Datum: the vertical hinge axis of a hand bar bender, with x pointing back along this part.

- Job: the stationary half of the bending head. It holds the hinge pin at both ends, and a second pin that stops the bar's tail from turning.
- Moving arm: 72 mm high and 50 mm wide, turns on the hinge inside this part, and needs 1 to 2 mm of vertical play after painting.
- Pins: 14 mm, dropped in from above by hand. The second must be settable in several places from x = 40 to about 125 mm.
- Mounting: an M10 bolt runs vertically through everything at x = 150, and draws the legs onto a spacer inside, 22 mm across and 73.5 mm long.
- A flat ring, 8 mm thick with a 50.3 mm wide slot, is joined flush to the lower side's edges from x = 55 to 104.
- Loads: up to 24 kN on the second pin; 450 N m of bending torque.
- 2,000 a year; no press tools.

Both pins need support above and below the bar, so this is a U. One S355 strap, 50 x 8 mm to suit the ring, is bent on a rotary bender, which needs no press tool. The gap is 74 mm: 2 mm more than the arm, or about 1.7 mm after four 80 µm coats. The bolt then draws the coated legs 0.34 mm together, onto the 73.5 mm spacer. They spring in the bend, as if hinged some 47 mm behind the bolt, so at the hinge pin they close by 0.34 x 197/47 = 1.4 mm. That leaves only about 0.3 mm of play, which misses the need. A shim on the spacer must fill the coated gap before the bolt is tightened: 0.3 mm thick at these sizes, which leaves about 1.5 mm of play.

Five holes at 21 mm pitch run from x = 40 to 124 and leave 6.2 mm of metal between them, or 5 mm at their countersunk mouths. Both legs are drilled together so that the holes line up. At 14.8 mm they still clear the pins when coated, and 16 mm countersunk mouths on top guide the pins in.

Even if one leg took all 24 kN, the pin would press on it with 24,000/(14 x 8) = 214 MPa. If it took all 450 N m, the section beside a hole (3,250 mm³) would see 139 MPa.

The bend starts at x = 170, clear of the 11 mm bolt hole. The front is milled to a 19 mm radius round the hinge. A 10.5 mm hole sits at x = 20.

The model, in FreeCAD:

```python
"""Fixed yoke."""

from math import cos, radians, sin, tan

import FreeCAD as App
import Part
from FreeCAD import Vector

STRAP_W, STRAP_T, YOKE_L, NOSE_R = 50, 8, 215, 19
NOSE_TAPER = 8
FIXED_GAP = 74
YOKE_HOLE = 14.8  # the hanging arm lands on the ring and the upper leg before it can pinch the hinge pin
YOKE_HOLE_MOUTH, HOLE_PITCH, SMALL_HOLE = 16, 21, 10.5
BLOCK_HOLES = [40 + k * HOLE_PITCH for k in range(5)]
REAR_BOLT_X, BOLT_HOLE = 150, 11  # ISO 273 clearance for M10
FIXED_R = FIXED_GAP / 2 + STRAP_T


def polar(length, angle):
    return length * cos(radians(angle)), length * sin(radians(angle))


def leg_plan(z):
    """A yoke's leg: a round nose about the pivot that widens to the strap."""
    x, y = polar(NOSE_R, 90 + NOSE_TAPER)
    shoulder = x + (STRAP_W / 2 - y) / tan(radians(NOSE_TAPER))
    end = YOKE_L + STRAP_T  # runs clear of the bend
    sides = Part.makePolygon([
        Vector(x, y, z),
        Vector(shoulder, STRAP_W / 2, z),
        Vector(end, STRAP_W / 2, z),
        Vector(end, -STRAP_W / 2, z),
        Vector(shoulder, -STRAP_W / 2, z),
        Vector(x, -y, z),
    ])
    nose = Part.Arc(Vector(x, -y, z), Vector(-NOSE_R, 0, z), Vector(x, y, z))
    return Part.Face(Part.Wire(sides.Edges + [nose.toShape()]))


def drill(shape, x, diameter, r):
    """Drill through both legs at x."""
    return shape.cut(Part.makeCylinder(diameter / 2, 2 * r + 2, Vector(x, 0, -r - 1)))


def yoke(r, pin_holes):
    """A strap bent into a U of outside radius r, drilled through both legs in line."""
    start, bend, y = -STRAP_W / 2, YOKE_L - r, -STRAP_W / 2
    inner = r - STRAP_T
    outline = [
        Part.LineSegment(Vector(start, y, r), Vector(bend, y, r)),
        Part.Arc(Vector(bend, y, r), Vector(bend + r, y, 0), Vector(bend, y, -r)),
        Part.LineSegment(Vector(bend, y, -r), Vector(start, y, -r)),
        Part.LineSegment(Vector(start, y, -r), Vector(start, y, -inner)),
        Part.LineSegment(Vector(start, y, -inner), Vector(bend, y, -inner)),
        Part.Arc(Vector(bend, y, -inner), Vector(bend + inner, y, 0), Vector(bend, y, inner)),
        Part.LineSegment(Vector(bend, y, inner), Vector(start, y, inner)),
        Part.LineSegment(Vector(start, y, inner), Vector(start, y, r)),
    ]
    strap = Part.Face(Part.Wire([c.toShape() for c in outline])).extrude(Vector(0, STRAP_W, 0))
    height = r + STRAP_T
    body = strap.common(leg_plan(-height).extrude(Vector(0, 0, 2 * height)))

    depth = (YOKE_HOLE_MOUTH - YOKE_HOLE) / 2  # 90 degree countersink
    for x in (0, *pin_holes):
        body = drill(body, x, YOKE_HOLE, r)
        body = body.cut(
            Part.makeCone(YOKE_HOLE / 2, YOKE_HOLE_MOUTH / 2, depth, Vector(x, 0, r - depth))
        )
    return drill(body, pin_holes[0] / 2, SMALL_HOLE, r)


fixed = drill(yoke(FIXED_R, BLOCK_HOLES), REAR_BOLT_X, BOLT_HOLE, FIXED_R)

result = fixed.removeSplitter()
Part.show(result)
```
